A plug-in fan module weighing up to 300 g must be pushed upward in its cage so that its latch doesn't rattle. Please design the spring.

Datum: centre of a 7.7 mm arbor on the module's cover, z = 0 at the outlet face. The arbor stands from z = 1 to 3.8. The fan above leaves room only up to z = 5, and the floor hollow round the arbor, which runs on to the lug, is at z = 1. The module's end face is 11 mm from the datum toward -x. A slot through it runs from y = 2.1 to 33.5, z = 2.5 to 4.3. A lug 26.5 to 30.5 mm toward +x, with its bearing face near y = -4, can take the reaction.

The cage floor stops 5 ± 1.5 mm outside the end face. Give at least 4 N there. The spring may be pushed in flush by hand and must come back. It stays loaded for five years at 45 °C. We need 100,000 a year.

Only 4 mm of height is free, so the spring lies flat and works in torsion. It is 1.4 mm stainless 301 wire, bent on a CNC bender and stress relieved.

The coil has 417 degrees at 4.9 mm mean radius, leaving a bore of 8.4 mm round the arbor. With its pitch it is 3.1 mm high. The 30 mm tail bears on the lug. The arm lies along the slot and ends in a V that stands 11.4 mm out, so the floor pushes it back by 4.9 to 7.9 mm.

The coil alone, 36 mm of wire with a lever of 24 mm, gives EI/(r²L) = 35,000 / (24² x 36) = 1.7 N/mm. Tail and arm bend too, which softens it, but the coil is fitted 7 degrees wound up, with the arm against the slot's end. The program draws it in that state, so the bender must make the free coil 410 degrees, not 417, or this preload is lost. I estimate 6 to 8 N in service, to be tested, along with any set after flush pushes. The V's bends have 2.1 mm radius, one and a half wire diameters, which suits the bender.

CAD program (FreeCAD, mm):

```python
"""Wire spring. A torsion spring round an arbor of the cover: the tail bears on a lug, the arm lies in the rim's slot and ends in the V.

Drawn as fitted, 7 degrees wound up: the free coil has 410 degrees. The arbor's centre is at x = -56, y = -25; z = 0 is the outlet face.
"""

import math

import FreeCAD as App
import Part
from FreeCAD import Vector

LEDGE_Z = 1
FANS = (-31, 31)
WIRE_D = 1.4
COIL_R = 4.9
COIL_ANGLE = 417
COIL_PITCH = 1.5
TAIL_L = 30
TAIL_ANGLE = 3
ARBOR_D = 7.7
WIRE_RUN = ((10.4, -36, 3), (21, 122, 2.1), (8.4, 106, 2.1), (12, 0, 0))  # straight, bend, radius
HOLE_PITCH = 50
PEGS = [(x + i * HOLE_PITCH / 2, j * HOLE_PITCH / 2) for x in FANS for i in (-1, 1) for j in (-1, 1)]
SPRING_PEG = PEGS[0]


def polar(length, angle):
    return Vector(length * math.cos(math.radians(angle)), length * math.sin(math.radians(angle)), 0)


def section(at, way):
    wire = Part.Wire(Part.makeCircle(WIRE_D / 2))
    wire.Placement = App.Placement(at, App.Rotation(way, 90, 0))
    return wire


COIL_AT = Vector(*SPRING_PEG) + polar(COIL_R - WIRE_D / 2 - ARBOR_D / 2, 45)  # it bears on its arbor
TAIL_Z = LEDGE_Z + WIRE_D / 2
WIRE_Z = TAIL_Z + COIL_PITCH * COIL_ANGLE / 360
TAIL_WAY = 180 + TAIL_ANGLE
ARM_WAY = TAIL_WAY - COIL_ANGLE
TAIL_ROOT = COIL_AT + polar(COIL_R, TAIL_WAY + 90) + Vector(0, 0, TAIL_Z)
ARM_ROOT = COIL_AT + polar(COIL_R, ARM_WAY + 90) + Vector(0, 0, WIRE_Z)

coil = Part.makeHelix(COIL_PITCH, WIRE_Z - TAIL_Z, COIL_R, 0, True)
coil.Placement = App.Placement(COIL_AT + Vector(0, 0, TAIL_Z), App.Rotation(Vector(0, 0, 1), TAIL_ANGLE - 90))

edges = []
at = ARM_ROOT
way = ARM_WAY
for length, bend, radius in WIRE_RUN:
    end = at + polar(length, way)
    edges.append(Part.LineSegment(at, end).toShape())
    at = end
    if bend:
        half_chord = 2 * radius * math.sin(math.radians(abs(bend) / 4))
        chord = 2 * radius * math.sin(math.radians(abs(bend) / 2))
        middle = at + polar(half_chord, way + bend / 4)
        end = at + polar(chord, way + bend / 2)
        edges.append(Part.Arc(at, middle, end).toShape())
        at = end
    way += bend
arm = Part.Wire(edges)

tail_section = section(TAIL_ROOT, TAIL_WAY)
arm_section = section(ARM_ROOT, ARM_WAY)

part = Part.Face(tail_section).extrude(polar(-TAIL_L, TAIL_WAY))
part = part.fuse(coil.makePipeShell([tail_section], True, True))
part = part.fuse(arm.makePipeShell([arm_section], True, False))

result = part
Part.show(result)
```
